When the base joint of a robot arm overruns its ±170° range, this part cushions the blow between a turning lug and a fixed steel pin. The pin is 12 mm in diameter and stands 20 mm out of a flat post top, 130 mm from the joint's axis at the 180° position; the post top measures 20 mm radially and 34 mm along the swing, and the space inside 112 mm radius belongs to the turning housing. The lug is 12 mm wide, reaches out to 135 mm radius and passes 3 mm above the post, its top falling from 30 mm above the post at 100 mm radius to 10 mm at the tip. Contact should come about 2° past the range on both sides, with up to 2.5 kN from the drive, in oily mist at 0 to 45 °C; 400 a year.

A cushion that fits over a pin and meets oil suggests moulded nitrile. I take it hard, 90 Shore A, because 2.5 kN acts on a small area. A simple press mould is enough: its lower plate carries a pin that forms the bore.

The width along the swing sets the angle of contact. At 22 mm, half the block and half the lug make 17 mm at the near corner, 120 mm from the axis. That is about 8°, so the lug touches at about 172° on either side. About 5 mm of rubber lies between lug and pin.

Radially the block is 20 mm, like the post. Its height of 22 mm covers the lug's full contact and leaves a 2 mm roof over the pin. The blind bore is 11.8 mm, and its 0.2 mm of grip holds the block without glue, so a worn one can be pulled off. The upright and top edges are rounded by 1 mm.

The model, in build123d:

```python
"""Stop block. A buffer of 90 Shore A, pushed onto the stop pin. The turret's lug meets it two degrees past the range of axis 1."""

from build123d import *

GRIP = 0.1
STOP_L = 20
STOP_W = 22
STOP_POST_Z = 223
STOP_TOP = 245
STOP_PIN = (12, 40)  # the steel core of the stop block, half of it in the post

with BuildPart() as stop:
    Box(STOP_L, STOP_W, STOP_TOP - STOP_POST_Z, align=(Align.CENTER, Align.CENTER, Align.MIN))
    fillet(stop.edges().filter_by_position(Axis.Z, 1, STOP_TOP), 1)
    Cylinder(STOP_PIN[0] / 2 - GRIP, STOP_PIN[1] / 2, align=(Align.CENTER, Align.CENTER, Align.MIN), mode=Mode.SUBTRACT)

result = stop.part
```
